The rear of a parts magazine needs a fixed mount for its two cable connectors, so that the cover below can come off with the plugs left in. It fits between two legs 760 mm apart, directly under a rail, and the removable cover starts 103 mm below that rail. The connectors' centres are 50 mm below the rail, 150 and 260 mm to one side of the middle; each has a 70 × 13 mm body that passes through, an 88 × 38 mm flange, and two M4 screws at diagonal corners, 30 mm across and 13.5 mm up or down from its centre. Plugging in takes about 50 N by hand, and 60 magazines are built a year.

A flat plate of 2 mm sheet steel is enough here: 760 × 100 mm, welded to the legs at its ends and stopping 3 mm above the removable cover.

Each connector gets a 76 × 14 mm opening with rounded corners, which leaves 3 mm at each end and 0.5 mm above and below the body. The flange covers it. Two 6 mm holes take M4 rivet nuts, since 2 mm of sheet holds too little thread for screws that are undone in service.

All of this is one laser-cut outline with no bends. The price is some give: held only at its ends, the plate flexes about 5 mm under a 50 N push on the connector nearer the middle. A short weld to the rail would stiffen it if technicians find that awkward.

The model, in CadQuery:

```python
"""Entry panel. Welded in between the rear legs.

Its origin is in the middle of its inner face, 50 below the rail; once it is fitted, y points down and z out to the rear.
"""

import cadquery as cq

RIVET_NUT_HOLE = 6  # M4, where a wall is thinner than its screw
ENTRY_CUT = (76, 14)
ENTRY_SCREW = (30, 13.5)
FRAME_W = 50
MAGAZINE_W = 860
FRAME_GAP = MAGAZINE_W - 2 * FRAME_W
PANEL_T = 2
ENTRY_PANEL_H = 100
CONNECTOR_XS = (150, 260)
SIDES = (-1, 1)

ENTRY_HOLES = [(s * ENTRY_SCREW[0], s * ENTRY_SCREW[1]) for s in SIDES]

entry_cuts = (
    cq.Workplane("XY")
    .pushPoints([(x, 0) for x in CONNECTOR_XS])
    .rect(*ENTRY_CUT)
    .extrude(PANEL_T)
    .edges("|Z")
    .fillet(3)
)

# For rivet nuts.
nut_holes = (
    cq.Workplane("XY")
    .pushPoints([(cx + x, y) for cx in CONNECTOR_XS for x, y in ENTRY_HOLES])
    .circle(RIVET_NUT_HOLE / 2)
    .extrude(PANEL_T)
)

sheet = (
    cq.Workplane("XY")
    .rect(FRAME_GAP, ENTRY_PANEL_H)
    .extrude(PANEL_T)
    .cut(entry_cuts)
    .cut(nut_holes)
)

result = sheet
```
